This shell is the body of a 2.4 m uncrewed boat that floods on purpose and floats on foam laid in from above; 100 are needed a year, for salt water, sun and rough ramps. Measured from the transom, the centreline and the flat of the bottom, it carries a deck at 394 mm height (2,363 long, 692 wide amidships, about 100 at the bow), a rudder tube of 32 at x = 150, a payload barrel of 110 at 1,010, and a keel at 1,261 on four M8 bolts, 160 x 50 apart, in spacers 21 across, with a cable port of 40 at 1,296. The transom takes a 24 mm key socket (y 120, z 280), an M16 socket (y 120, z 225) and two M8 U-bolts (y ±205, z 330), each lifting with 450 N, while the keel may bring 300 N m sideways. The keel's spacers bear on a plate inside, bolted between two bulkheads that are welded into the shell, their facing sides at x = 1,150 and 1,372; these take the keel's load. Under the gunwale, 20 tapped plates, each kept by a countersunk M4 screw, take 20 M5 deck screws, six M8 bolts of the solar panels and the panels' ten studs in 12 mm sleeves. The bow has two M8 eye bolts in 16 mm sleeves (x 2,330, y ±33), each pulling forward with 300 N, over a plate kept by two countersunk M4 screws. Four M5 screws hold the payload and two countersunk M4 its inner ring, all on a circle of 138; two M4 on a circle of 36 hold the key socket.

A hollow shape this long, at 100 a year, suits rotational moulding in polyethylene, which dents on a ramp instead of cracking. The wall is 4 mm. The sides lean out by about 18 degrees amidships, so the shell leaves its mould easily, and the bilge radius runs from 106 mm amidships to 12 at the bow.

The shell is moulded closed and then routed. The deck opening leaves a gunwale 52 mm wide for the deck's fixings and lets the foam in. Only the outer face is true, so the keel holes are 21.5 mm: the 21 mm spacers pass through, and the bolts don't clamp a wall of uncertain thickness. Seven 25 mm holes in the bottom let water in and out. The ports for rudder tube, payload and sockets are cut in the same routing job, each slightly larger than what passes through it.

The model, in FreeCAD:

```python
"""Hull: x forward from the transom, y to port, z up from a level 720 below the flat of the bottom."""

import math
import FreeCAD as App
import Part
from FreeCAD import Vector

DECK_Z = 1120
DECK_T = 6
RIM_Z = DECK_Z - DECK_T
STEM_X, STEM_RAKE = 2352, 2.5
KEEL_Z = 720  # the flat of the bottom
HULL_WALL, HULL_EDGE, HULL_EDGE_INSIDE = 4, 10, 6.7  # only the outer face is moulded, and the wall strays by 0.8
STATIONS = {  # x: half-width at the rim, half-width at the bottom, height of the bottom, bilge radius
    -30: (284, 192, 806, 60), 280: (315, 204, 770, 79), 620: (336, 213, 735, 96), 900: (342, 217, 718, 104), 1150: (339, 212, 715, 106),
    1380: (326, 196, 716, 103), 1650: (291, 157, 722, 88), 1920: (230, 103, 734, 64), 2170: (146, 50, 750, 34), 2356: (46, 13, 765, 12)}
OPENING_X, GUNWALE = (58, 2120), 52  # the hull is open under the deck
NUT_PLATE_PITCH = 26
QUARTER_PLATE, TRANSOM_PLATE = (116, 273), (36, 140)  # these carry a deck screw only
FLOOD_D, FLOOD_HOLES = 25, [(x, side * y) for x, y in [(235, 90), (1200, 128), (1322, 122)] for side in (1, -1)] + [(2165, 0)]
EYES = [(2330, -33), (2330, 33)]
EYE_SLEEVE_D = 16
BOW_SCREWS = [(2305, -20), (2305, 20)]
STERN_EYE_Y = 205
STERN_EYE_Z = 1050
STERN_EYE_SPAN = 40
BULKHEAD_T = 8
MID_STATION = 1150
FORE_STATION = 1380
KEEL_X = (MID_STATION + FORE_STATION - BULKHEAD_T) / 2
GROMMET_D = 40
KEEL_SPACER_D = 21
PAYLOAD_X = 1010
PAYLOAD_D = 110
PAYLOAD_PCD = 138
KEY_Y = 120
KEY_Z = 1000
KEY_PCD = 36
SHORE_Z = 945
FRAME_RIM = 18
RIB_Y = 114
FRAME_END = 50
CROSS_RIB, FORE_STUDS_Y, AFT_STUDS_Y = 24, (301, 269, 215), (292, 308)  # each cross rib is held down on both gunwales
STUD_D = 12
FORE_PANEL_X = 1640
FORE_PANEL_L = 1060
AFT_PANEL_X = 440
AFT_PANEL_L = 820
FORE_BOLTS = [(x, side * y) for x, y in [(1093, 318), (2185, RIB_Y)] for side in (1, -1)]
AFT_BOLTS = [(864, 318), (864, -318)]
M12_WALL = 16  # the socket's thread for the wall
KEEL_BOLTS = [(x, y) for x in (-80, 80) for y in (-25, 25)]
RISER_X = 35
RUDDER_X = 150
UP, DOWN = Vector(0, 0, 1), Vector(0, 0, -1)
CLEAR = {3: 3.4, 4: 4.5, 5: 5.5, 6: 6.6, 8: 9, 10: 11}


def polar(radius, degrees):
    return radius * math.cos(math.radians(degrees)), radius * math.sin(math.radians(degrees))


def ring(pcd, count, start=0, centre=(0, 0)):
    """Places evenly spaced on a pitch circle."""
    return [(centre[0] + x, centre[1] + y) for x, y in (polar(pcd / 2, start + 360 * k / count) for k in range(count))]


def countersunk(d, depth, place, way):
    """A clearance hole from a place on the surface for an ISO 10642 screw."""
    head = 1.12 * d + 0.5
    hole = Part.makeCylinder(CLEAR[d] / 2, depth, place, way)
    return hole.fuse(Part.makeCone(head, 0, head, place - way * 0.5, way))


def hull_section(x, inset=0):
    """The hull's cross-section at a station, inset from its outer skin."""
    xs = list(STATIONS)
    before, after = xs[max(xs.index(x) - 1, 0)], xs[min(xs.index(x) + 1, len(xs) - 1)]
    rim, chine, bottom, bilge = STATIONS[x]
    flare = (rim - chine) / (RIM_Z - bottom)
    taper = (sum(STATIONS[after][:2]) - sum(STATIONS[before][:2])) / 2 / (after - before)
    side = inset * math.sqrt(1 + flare ** 2 + taper ** 2)
    low, high = chine - side + flare * inset, rim - side + flare * 20
    base, top, radius = bottom + inset, RIM_Z + 20, bilge - inset
    turn = math.atan2(top - base, high - low)
    flat = low - radius * math.tan(turn / 2)  # half-width of the bottom between the bilges
    half = [(flat + radius * math.sin(a), base + radius * (1 - math.cos(a))) for a in (0, turn / 2, turn)] + [(high, top)]
    port = [Vector(x, y, z) for y, z in half]
    starboard = [Vector(x, -y, z) for y, z in half]
    return Part.Wire([
        Part.LineSegment(starboard[0], port[0]).toShape(),
        Part.Arc(port[0], port[1], port[2]).toShape(),
        Part.LineSegment(port[2], port[3]).toShape(),
        Part.LineSegment(port[3], starboard[3]).toShape(),
        Part.LineSegment(starboard[3], starboard[2]).toShape(),
        Part.Arc(starboard[2], starboard[1], starboard[0]).toShape()])


def hull_form(inset=0, edge=HULL_EDGE):
    skin = Part.makeLoft([hull_section(x, inset) for x in STATIONS], True, False, False, 8)
    rake = math.radians(STEM_RAKE)
    low, high = KEEL_Z + inset, RIM_Z - inset
    stem_low, stem_high = (STEM_X + (z - RIM_Z) * math.tan(rake) - inset / math.cos(rake) for z in (low, high))
    profile = Part.makePolygon([Vector(inset, -400, low), Vector(stem_low, -400, low), Vector(stem_high, -400, high),
                                Vector(inset, -400, high), Vector(inset, -400, low)])
    form = skin.common(Part.Face(profile).extrude(Vector(0, 800, 0))).Solids[0]
    flats = [f for f in form.Faces if isinstance(f.Surface, Part.Plane)]
    transom = min(flats, key=lambda f: f.CenterOfMass.x)
    stem = max(flats, key=lambda f: f.CenterOfMass.x)
    rim = max(flats, key=lambda f: f.CenterOfMass.z)
    border = transom.Edges + stem.Edges + rim.Edges
    return form.makeFillet(edge, [e for e in form.Edges if any(e.isSame(b) for b in border)])


def deck_plan(margin, x_range, corner):
    """The outline of the hull's rim, widened by margin, between two x."""
    line = [Vector(x, row[0] + margin, 0) for x, row in STATIONS.items() if row[0] + margin > 0]
    curve = Part.BSplineCurve()
    curve.interpolate(line)
    side = curve.toShape()

    def rounding(x, radius, way):
        """Where the port corner's arc meets the side, and its end, middle and end from the cross line to the side."""
        low, high = side.ParameterRange
        for _ in range(60):
            u = (low + high) / 2
            tangent = side.tangentAt(u)
            centre = side.valueAt(u) + Vector(tangent.y, -tangent.x, 0) * radius
            if centre.x < x + way * radius:
                low = u
            else:
                high = u
        touch = side.valueAt(u)
        square = Vector(x, centre.y, 0)
        middle = (touch - centre) + (square - centre)
        middle.normalize()
        return u, (square, centre + middle * radius, touch)

    u_aft, aft = rounding(x_range[0], corner[0], 1)
    u_fore, fore = rounding(x_range[1], corner[1], -1)
    port = [Part.Arc(*aft).toShape(), curve.toShape(u_aft, u_fore), Part.Arc(*reversed(fore)).toShape()]
    starboard = [e.mirror(Vector(0, 0, 0), Vector(0, 1, 0)) for e in reversed(port)]
    aft_line, fore_line = (Part.LineSegment(Vector(p.x, -p.y, 0), p).toShape() for p in (aft[0], fore[0]))
    return Part.Face(Part.Wire([aft_line, *port, fore_line, *starboard]))


def hull_opening():
    return deck_plan(-GUNWALE, OPENING_X, (30, 30))


def cross_ribs(length, count, outer):
    """The x of a panel frame's cross ribs; outer is 1 if its fore end overhangs its fixings, -1 if its aft end does."""
    bay = (length - FRAME_RIM - FRAME_END + CROSS_RIB) / (count + 1)
    return [outer * (FRAME_RIM - FRAME_END) / 2 + (k - (count - 1) / 2) * bay for k in range(count)]


FORE_RIBS, AFT_RIBS = cross_ribs(FORE_PANEL_L, len(FORE_STUDS_Y), 1), cross_ribs(AFT_PANEL_L, len(AFT_STUDS_Y), -1)
FORE_STUDS = [(FORE_PANEL_X + x, side * y) for x, y in zip(FORE_RIBS, FORE_STUDS_Y) for side in (1, -1)]
AFT_STUDS = [(AFT_PANEL_X + x, side * y) for x, y in zip(AFT_RIBS, AFT_STUDS_Y) for side in (1, -1)]
STUDS = FORE_STUDS + AFT_STUDS


def nut_plate(x, y, degrees):
    return App.Placement(Vector(x, y, 0), App.Rotation(Vector(0, 0, 1), degrees))


def along_gunwale(x, y, way):
    """The place of a nut plate whose deck screw lies forward (1) or aft (-1) of its middle."""
    aft, fore = max(station for station in STATIONS if station < x), min(station for station in STATIONS if station > x)
    slope = (STATIONS[fore][0] - STATIONS[aft][0]) / (fore - aft) * math.copysign(1, y)
    return nut_plate(x, y, round(math.degrees(math.atan2(way * slope, way))))


def plate_holes(size):
    places = [plate.multVec(Vector(*NUT_PLATE_HOLES[size], 0)) for plate in NUT_PLATES]
    return [(p.x, p.y) for p in places]


NUT_PLATES = [*[along_gunwale(x, y, -1) for x, y in FORE_STUDS + AFT_BOLTS + FORE_BOLTS[2:]], *[along_gunwale(x, y, 1) for x, y in AFT_STUDS + FORE_BOLTS[:2]],
              *[along_gunwale(QUARTER_PLATE[0], side * QUARTER_PLATE[1], -1) for side in (1, -1)], *[nut_plate(TRANSOM_PLATE[0], side * TRANSOM_PLATE[1], -90 * side) for side in (1, -1)]]
NUT_PLATE_HOLES = {8: (0, 0), 5: (NUT_PLATE_PITCH, 0), 4: (-NUT_PLATE_PITCH, 0)}  # for the panel, the deck, and the screw that keeps the plate on the hull
DECK_SCREWS, NUT_PLATE_SCREWS = plate_holes(5), plate_holes(4)
KEEL_HOLES = [(KEEL_X + x, y) for x, y in KEEL_BOLTS]
PAYLOAD_SCREWS, PAYLOAD_RING_SCREWS = ring(PAYLOAD_PCD, 4, 45, (PAYLOAD_X, 0)), ring(PAYLOAD_PCD, 2, 0, (PAYLOAD_X, 0))
RIM_HOLES = {CLEAR[5]: DECK_SCREWS, CLEAR[8]: FORE_BOLTS + AFT_BOLTS, STUD_D + 1: STUDS, EYE_SLEEVE_D + 0.2: EYES}
HULL_COUNTERSINKS = [(Vector(x, y, RIM_Z), DOWN) for x, y in BOW_SCREWS + NUT_PLATE_SCREWS] + [(Vector(x, y, KEEL_Z), UP) for x, y in PAYLOAD_RING_SCREWS]
HULL_PORTS = [((RUDDER_X, 0), 38), ((PAYLOAD_X, 0), PAYLOAD_D + 2), ((KEEL_X + RISER_X, 0), GROMMET_D), *[(p, KEEL_SPACER_D + 0.5) for p in KEEL_HOLES], *[(p, FLOOD_D) for p in FLOOD_HOLES]]
TRANSOM_HOLES = [((KEY_Y, KEY_Z), 24.5), *[(p, CLEAR[4]) for p in ring(KEY_PCD, 2, 0, (KEY_Y, KEY_Z))], ((KEY_Y, SHORE_Z), M12_WALL + 0.2),
                 *[(p, 8.2) for side in (1, -1) for p in ring(STERN_EYE_SPAN, 2, 90, (side * STERN_EYE_Y, STERN_EYE_Z))]]

hull = hull_form().cut(hull_form(HULL_WALL, HULL_EDGE_INSIDE))
opening = hull_opening().translated(Vector(0, 0, RIM_Z + 1))
hull = hull.cut(opening.extrude(DOWN * (HULL_WALL + 2)))

holes = [Part.makeCylinder(d / 2, HULL_WALL + 1, Vector(x, y, RIM_Z), DOWN) for d, places in RIM_HOLES.items() for x, y in places]
holes += [Part.makeCylinder(CLEAR[5] / 2, HULL_WALL + 1, Vector(x, y, KEEL_Z), UP) for x, y in PAYLOAD_SCREWS]
holes += [countersunk(4, HULL_WALL + 1, place, way) for place, way in HULL_COUNTERSINKS]
hull = hull.cut(holes)

ports = [Part.makeCylinder(d / 2, 90, Vector(x, y, KEEL_Z - 1)) for (x, y), d in HULL_PORTS]
ports += [Part.makeCylinder(d / 2, HULL_WALL + 2, Vector(-1, y, z), Vector(1, 0, 0)) for (y, z), d in TRANSOM_HOLES]
hull = hull.cut(ports)

result = hull
Part.show(result)
```
